Where the lead leaves a model servo's case, the wires need protection from the edge and from sharp bending, and a tug must not reach the solder joints. The lead is three 1.25 mm wires side by side, and it passes through a notch 5.55 mm wide and 3.3 mm high in a 1.85 mm plastic end wall; the notch is open on one side until a flat metal edge closes its outer 1 mm at assembly. A circuit board lies 1.65 mm from the lead's centre on that open side, level with the metal edge, and a tab of it 4.8 mm wide covers most of the rest of the notch. 50,000 are needed a year.

A soft part can both close the notch and grip the lead, so it is moulded in TPE, parted through the middle, with a slide for the slot.

The neck is 3.75 mm high and is squeezed into 3.3 mm when the case closes, 12%. It is 1.95 mm long for a 1.85 mm wall. The slot is 3.6 × 1.1 mm, 0.15 mm under the lead's size each way, and the squeezed neck tightens it further.

Flanges on both sides of the wall stop the grommet from being pulled out or pushed in. The outer one is 8.5 × 4.4 mm and hides the notch. The inner one is 7.6 mm wide but only 3.3 mm high, so it stays below the board.

A sleeve stands out 5.5 mm and tapers slightly, so the lead bends over soft material and not at the wall. Its root is blended into the flange by 0.45 mm.

CAD program (build123d, mm):

```python
"""Grommet. Along x, from the outside of the case at x = 0."""

from build123d import *

CASE_L = 40.5
REBATE_L = CASE_L - 2
LIP_T = 0.8
LIP_PLAY = 0.05
COVER_ROOM_L = REBATE_L - 2 * (LIP_PLAY + LIP_T)
WIRE_D = 1.25
GROMMET_W, GROMMET_H, GROMMET_OUT, GROMMET_R, GROMMET_BLEND = 5.4, 3.3, 5.5, 0.9, 0.45
FLANGE_W, FLANGE_H, FLANGE_T = 8.5, 4.4, 1.2
INNER_FLANGE_W, NECK_SQUEEZE, LEAD_GRIP = 7.6, 0.45, 0.15  # the case squeezes the neck, and the slot grips the lead
GROMMET_NECK = (CASE_L - COVER_ROOM_L) / 2 + 0.1


def lead_slot():
    with BuildSketch(mode=Mode.PRIVATE) as sketch:
        SlotOverall(3 * WIRE_D - LEAD_GRIP, WIRE_D - LEAD_GRIP)
    return sketch.sketch


with BuildPart() as grommet:
    with BuildSketch(Plane.YZ):
        RectangleRounded(GROMMET_W, GROMMET_H, GROMMET_R)
    extrude(amount=-GROMMET_OUT, taper=1)
    fillet(grommet.edges().group_by(Axis.X)[0], GROMMET_BLEND)
    with BuildSketch(Plane.YZ):
        RectangleRounded(FLANGE_W, FLANGE_H, GROMMET_R)
    extrude(amount=-FLANGE_T)
    flange_face = grommet.faces().filter_by(Plane.YZ).sort_by(Axis.X)[1]
    fillet(flange_face.inner_wires()[0].edges(), GROMMET_BLEND)
    # Neck in the cover's notch and inner flange
    with BuildSketch(Plane.YZ):
        RectangleRounded(GROMMET_W, GROMMET_H + NECK_SQUEEZE, 0.2)
    extrude(amount=GROMMET_NECK)
    with BuildSketch(Plane.YZ.offset(GROMMET_NECK)):
        RectangleRounded(INNER_FLANGE_W, GROMMET_H, 0.5)
    extrude(amount=FLANGE_T)
    with BuildSketch(Plane.YZ):
        add(lead_slot())
    extrude(amount=GROMMET_OUT, both=True, mode=Mode.SUBTRACT)

result = grommet.part
```
